This plate closes the alternator end of a generator set's skid and ties the two side rails together. Heights are from the ground, widths from the centreline.

- Rails: up to 205 high their webs stand 870.5 apart. From 205 to 300 they measure 980 over the outside. Their top flanges, at 300, end 430 out.
- Canopy: its end wall stands on top at 300, on a foot 55 deep. Four M8 bolts enter from above at ±180 and ±370, 40 in from the outer face.
- Floor: it butts against the inside, with its underside at 139.5.
- Site cable: it enters level below the floor, through a frame whose top is at 118. Leave that way open.
- Earth, right of centre seen from outside: an M10 boss at 196, 244 high, and an M8 bolt at 240, 252 high.

It lives outdoors in the rain. We build 400 a year.

The plate must cover the rails' ends, carry the canopy's foot and leave the cable's way free. One piece of 3.42 mm S235, laser-cut and folded once, does all three without a press die. It is welded to the rails and powder coated with the skid. The boss, the inner face round its hole, where the set's earth leads are bolted, the nuts' threads and the seats round the five M8 holes are masked first, because coating there would insulate the earth leads and the canopy from the skid.

The outline follows the rails: 870.5 wide between the webs, then 980 wide from 205 up, so that it closes the rails' hollow ends. The top edge folds inward by 60, which supports the whole 55 mm foot. The fold stops at 429 on each side, 1 mm short of the rails' flanges, and a notch one thickness wide frees each end of the bend.

The lower edge lies at 130. That is 9.5 below the floor's underside, so the floor's end is covered, and 12 above the cable's frame.

The holes for the M8 bolts are 10.5, to seat weld nuts, so each bolt needs one spanner. The boss's is 11.

The part in build123d (millimetres):

```python
"""Rear end plate."""

from build123d import *

END_T = 3.42
PLATE = 4.76
CLEAR = {3: 3.4, 4: 4.5, 5: 5.5, 6: 6.6, 8: 9, 10: 11, 12: 13.5}
WELD_NUT = {6: (8, 11, 5), 8: (10.5, 14, 6.5), 12: (14.8, 19, 10)}  # DIN 929: hole, across flats, high
WIDTH = 980
BASE_H = 300
SIDE_X = WIDTH / 2
BAND_Z, WEB_X, RAIL_TOP = 205, 440, 60
INNER_X = WEB_X - PLATE
END_PLATE_Z = 130
EARTH_BOSS, EARTH_BOLT = (196, 244), (240, 252)
SOLE_BOLT = 40
WING_BOLT = 120
END_SOLE_X = (-180, 180)
ADD, CUT = Mode.ADD, Mode.SUBTRACT
X, Y, Z = Vector(1, 0, 0), Vector(0, 1, 0), Vector(0, 0, 1)
ALONG = {"x": X, "y": Y, "z": Z}
ACROSS = {"x": Plane.YZ, "y": Plane.XZ, "z": Plane.XY}


def outline(*corners):
    """A polygon; a corner's third number rounds it."""
    with BuildSketch(mode=Mode.PRIVATE) as s:
        Polygon(*[c[:2] for c in corners], align=None)
        for u, v, r in (c for c in corners if len(c) == 3 and c[2]):
            fillet(s.vertices().sort_by_distance((u, v, 0))[0], r)
    return s.sketch


def repeated(sketch, places):
    return Sketch([face.moved(place) for place in places for face in sketch.faces()])


def discs(d, at=((0, 0),), bore=0):
    with BuildSketch(mode=Mode.PRIVATE) as s:
        Circle(d / 2)
        if bore:
            Circle(bore / 2, mode=CUT)
    return repeated(s.sketch, [Pos(*spot) for spot in at])


def folded(line, t):
    """The section of a folded sheet: line is one face, with the metal on its left (t < 0: right). Bends have an inside radius of one thickness, or a corner's third number."""
    spots = [Vector(*p[:2]) for p in line]
    ways = [(b - a).normalized() for a, b in zip(spots, spots[1:])]
    near, far = [], []
    for corner, p, a, b in zip(line, spots, ways[:1] + ways, ways + ways[-1:]):
        q = p + Z.cross(a + b) * (t / (1 + a.dot(b)))
        turn, r = a.cross(b).Z * t, corner[2] if len(corner) == 3 else abs(t)
        near.append((p.X, p.Y, 0 if abs(turn) < 1e-9 else r + abs(t) * (turn > 0)))
        far.append((q.X, q.Y, 0 if abs(turn) < 1e-9 else r + abs(t) * (turn < 0)))
    return outline(*near, *reversed(far))


def slab(axis, sketch, start, end, mode=ADD):
    """Extrudes the sketch along an axis, from start to end."""
    return extrude(Pos(ALONG[axis] * min(start, end)) * (ACROSS[axis] * sketch), abs(end - start), dir=ALONG[axis], mode=mode)


def cut(axis, sketch, start, end):
    slab(axis, sketch, start, end, CUT)


def drill(axis, d, spots, start, end):
    cut(axis, discs(d, spots), start, end)


def flange(a, b, back, up, depth, t, lip=0):
    """Folds the edge a-b of a sheet that lies toward back. A lip returns over the sheet, a negative one turns outward."""
    top = depth - t * (lip < 0)
    section = folded([(3 * t, 0), (0, 0), (0, top)] + [(lip, top)] * bool(lip), -t)
    run = Vector(b) - Vector(a)
    extrude(Plane(a, back, back.cross(up)) * section, run.length, dir=run.normalized())


def end_plate_bolts():
    return [(x, SOLE_BOLT) for x in (*END_SOLE_X, WING_BOLT - SIDE_X, SIDE_X - WING_BOLT)]


def end_plate():
    inner, top = SIDE_X - RAIL_TOP - 1, BASE_H - 2 * END_T
    half = [(INNER_X, END_PLATE_Z), (INNER_X, BAND_Z), (SIDE_X, BAND_Z), (SIDE_X, BASE_H), (inner + END_T, BASE_H), (inner + END_T, top - END_T), (inner, top - END_T), (inner, top)]
    slab("y", outline(*half, *[(-x, z) for x, z in reversed(half)]), 0, END_T)
    flange((-inner, 0, BASE_H), (inner, 0, BASE_H), -Z, Y, RAIL_TOP, END_T)
    drill("z", WELD_NUT[8][0], end_plate_bolts(), top, BASE_H)


with BuildPart() as p:
    end_plate()
    drill("y", CLEAR[10], [EARTH_BOSS], 0, END_T)
    drill("y", WELD_NUT[8][0], [EARTH_BOLT], 0, END_T)

result = p.part
```
